300,000 a year are needed of the end plate that joins a small outrunner motor's magnet ring to its shaft and carries the next link of a gimbal. Heights are from the underside of the motor's base, along the shaft.

- Magnet ring: steel, Ø30 outside, bore 28.4, ends at 11.2.
- Shaft: stainless steel, Ø6.04 with a Ø3.6 bore, from a shoulder at 10.2 to its end at 15.
- Fixed coils: up to 10.5, between radii 8.4 and 11.4.
- Next link: a flat floor, wider than the motor, that rests at 13.2. It has a Ø8.2 centring hole at least 2 mm deep and three Ø2.2 holes on a 12.5 mm circle. M2 screws reach up to 3 mm below the floor.
- Housing bore round the rotor: Ø31.

The joint carries 0.5 N m of bending and 0.055 N m of torque. The ring must run true, because its air gap is only 0.3 mm.

Concentricity decides how this piece is made. I die-cast it in A380 and then turn the shaft bore and the ring's spigot in one chucking, so that both share an axis. The Ø6.03 bore is pressed on the Ø6.04 shaft over 4.8 mm. A Ø6 bore would be too tight: its 0.04 mm of interference works out elastically at about 400 MPa, and A380 yields near 160 MPa. The 0.01 mm of this fit gives about 110 MPa and, at a friction of 0.1, still holds about 1 N m. So small an interference needs close limits: I have the bore turned to +0.005/0 and ask the shaft's designer to hold the Ø6.04 to ±0.002. That keeps the interference between 0.003 and 0.012 mm, which means at most about 130 MPa and at least about 0.3 N m, five times the torque. The Ø28.36 spigot leaves 0.04 mm for adhesive in the ring.

The hub is 3 mm thick, which gives the M2 screws their full 3 mm of thread. It is Ø17 at its face and about Ø16 below the web, where it stands inside the coils. Bending pulls the most loaded screw with only about 27 N. The hub's face stands 0.4 mm above the web, so the next link rests there and nowhere else. A Ø8 pilot centres it.

Between hub and rim the web is 1.8 mm thick. Its underside is raised to 11.0 and clears the coils by 0.5 mm. Six Ø3.2 holes go through the web.

The model, in FreeCAD:

```python
"""Rotor bell. With stock: the die casting, before its spigot and bore are turned."""

import math
import FreeCAD as App
import Part
from FreeCAD import Vector

CAST_DRAFT = 2.5
PLAY = 0.2
M2 = 2
SHAFT_D = 6
BELL_BORE_D = SHAFT_D + 0.03  # +0.005/0; pressed on the shaft's seat, 6.04
SHAFT_TOP = 15
ROTOR_D = 30
YOKE_D = 28.4
BELL_Z, BELL_RIM_Z, BELL_WEB_Z, BELL_TOP, BELL_HUB_D, BELL_SCREW_R = 10.2, 11.2, 12.8, 13.2, 17, 6.25
BELL_VENT_R, BELL_VENT_D, BELL_PILOT_D = 10.9, 3.2, 8
GLUE = 0.04


def sin(a):
    return math.sin(math.radians(a))


def cos(a):
    return math.cos(math.radians(a))


def polar(r, a):
    return (r * cos(a), r * sin(a))


def thirds(r, start=0):
    return [polar(r, start + a) for a in (0, 120, 240)]


def rise(d, z0, z1, draft, at=(0, 0)):
    """A round boss or hole from z0 to z1; it narrows by the draft on the way."""
    height = abs(z1 - z0)
    base = Vector(at[0], at[1], z0)
    way = Vector(0, 0, math.copysign(1, z1 - z0))
    if not draft:
        return Part.makeCylinder(d / 2, height, base, way)
    return Part.makeCone(d / 2, d / 2 - height * math.tan(math.radians(draft)), height, base, way)


def spun(*points):
    """Revolves a half section (r, z) about the z axis."""
    wire = Part.makePolygon([Vector(r, 0, z) for r, z in points + points[:1]])
    return Part.Face(wire).revolve(Vector(0, 0, 0), Vector(0, 0, 1), 360)


stock = 0

spigot, low = (YOKE_D - GLUE) / 2 + stock, BELL_Z - stock
bell = spun((0, low), (BELL_HUB_D / 2 - 0.6, low), (BELL_HUB_D / 2 - 0.45, BELL_RIM_Z - PLAY), (YOKE_D / 2 - 1.6, BELL_RIM_Z - PLAY), (YOKE_D / 2 - 1.4, low), (spigot - 0.3, low),
            (spigot, low + 0.3), (spigot + stock / 4, BELL_RIM_Z), (ROTOR_D / 2, BELL_RIM_Z), (ROTOR_D / 2 - 0.06, BELL_WEB_Z), (BELL_HUB_D / 2 + 0.3, BELL_WEB_Z), (BELL_HUB_D / 2, BELL_TOP), (0, BELL_TOP))
bell = bell.fuse(rise(BELL_PILOT_D, BELL_TOP, SHAFT_TOP, CAST_DRAFT)).removeSplitter()
cuts = [rise(BELL_VENT_D, BELL_WEB_Z, BELL_Z, 2 * CAST_DRAFT, p) for p in thirds(BELL_VENT_R, 30) + thirds(BELL_VENT_R, 90)]
if stock:
    cuts.append(rise(BELL_BORE_D - 2 * stock, low, SHAFT_TOP, CAST_DRAFT))
else:
    cuts.append(spun((0, BELL_Z), (BELL_BORE_D / 2 + 0.25, BELL_Z), (BELL_BORE_D / 2, BELL_Z + 0.25), (BELL_BORE_D / 2, SHAFT_TOP), (0, SHAFT_TOP)))
    cuts += [rise(M2, BELL_Z, BELL_TOP, 0, p) for p in thirds(BELL_SCREW_R)]

result = bell.cut(cuts).removeSplitter()
Part.show(result)
```
